We need something to keep a motor's front bearing from sliding back out of its seat. Take the bearing's rear face as z = 0, running away from the bearing, and the shaft axis as centre.

The bearing is 90 mm outside. Only its outer ring may be touched, and that ring's flat face runs from 76 to 88 mm diameter; inside it are the seal and the turning inner ring. The shield round it has four M4 threads on a 118 mm circle at 45°, and its faces lie 0.15 mm below the bearing's. The shaft behind is 49 mm thick. You have a 150 mm circle and 14 mm of depth before the winding.

With the motor mounted shaft up, rotor and coupling together press on the part with 200 N. It sits inside a sealed motor at up to 110 °C. Yearly need: 5,000.

The force is 200 N, or 50 N a screw, and everything to be bridged lies almost in one plane. A flat ring is enough, stamped from 3 mm DC01 and zinc plated against rust.

The bore is 81 mm. That lies 2.5 mm outside the bearing's seal and still covers 3.5 mm of the ring's flat face all round. The outside is 132 mm, which leaves 4.75 mm of steel beyond each 4.5 mm screw hole and carries the whole of an M4 socket head.

I add no step or bend. Because the bearing stands 0.15 mm proud, the screws draw the flat ring down beyond it and spring it on to the bearing, so the outer ring is clamped without play. Both faces are alike, so it cannot be fitted the wrong way round.

The part in FreeCAD (millimetres):

```python
"""Bearing retainer."""

import math
import FreeCAD as App
import Part
from FreeCAD import Vector

RETAINER_D, RETAINER_BORE, RETAINER_T, RETAINER_PCD = 132, 81, 3, 118
CLEAR = {3: 3.4, 4: 4.5, 5: 5.5, 6: 6.6}


def polar(r, angle):
    return r * math.cos(math.radians(angle)), r * math.sin(math.radians(angle))


def circle_of(pcd, count, start=0):
    return [polar(pcd / 2, start + 360 * k / count) for k in range(count)]


RETAINER_HOLES = circle_of(RETAINER_PCD, 4, 45)

retainer = Part.makeCylinder(RETAINER_D / 2, RETAINER_T)
cutters = [Part.makeCylinder(RETAINER_BORE / 2, RETAINER_T + 2, Vector(0, 0, -1))]
for x, y in RETAINER_HOLES:
    cutters.append(Part.makeCylinder(CLEAR[4] / 2, RETAINER_T + 2, Vector(x, y, -1)))
retainer = retainer.cut(cutters)

result = retainer
Part.show(result)
```
